A filter bowl, 100 mm across and about 400 mm long, is lowered and taken out through an opening in the rear panel of a hydraulic cart. This cover closes the opening and comes off at each filter change. The opening is 280 mm wide and 620 mm high. From its centre, captive M6 nuts in the panel lie 155 mm to each side and 250 mm up and down. A cable gland starts 264 mm to one side, air slots 215 mm to the other, and the panel ends 480 mm above and 389 mm below. One person handles the cover, on a hangar floor that is hosed down. 60 a year.

A flat plate on the outside is enough, since it only has to shed water and stay on. I let it lap the opening by 30 mm on every side, 340 × 680 mm in all. That puts the screws in the middle of the side laps, 15 mm from the edge, and stays clear of the gland and the air slots.

In 2 mm S235 it weighs 0.34 × 0.68 × 15.7 = 3.6 kg, easy to hold with one hand while the last screw comes out. Holes of 7.5 mm let all four screws start without forcing. The corners have an 8 mm radius because the plate is handled bare.

It is laser cut and powder coated, with no fold and no weld.

CAD program (CadQuery, mm):

```python
"""Filter hatch.

The origin is on the floor, on the cart's middle line; y is up and z points into the cart.
The opening's centre is at HATCH_AT, and the face at z = 0 lies on the panel.
"""

import cadquery as cq

CLEAR = {5: 5.8, 6: 7.5, 8: 10, 12: 13.5, 16: 17.5}  # the small sizes leave room for a welded frame and its coat
T = 2
HATCH_AT, HATCH, HATCH_LAP = (-215, 750), (280, 620), 30  # behind the pressure filter's bowl
HATCH_SCREWS = [(j * (HATCH[0] + HATCH_LAP) / 2, k * 250) for j in (-1, 1) for k in (-1, 1)]  # from HATCH_AT

result = (
    cq.Workplane("XY", origin=(*HATCH_AT, -T))
    .rect(*(size + 2 * HATCH_LAP for size in HATCH))
    .extrude(T)
    .edges("|Z")
    .fillet(8)
    .faces(">Z")
    .workplane(origin=(*HATCH_AT, 0))
    .pushPoints(HATCH_SCREWS)
    .hole(CLEAR[6])
)
```
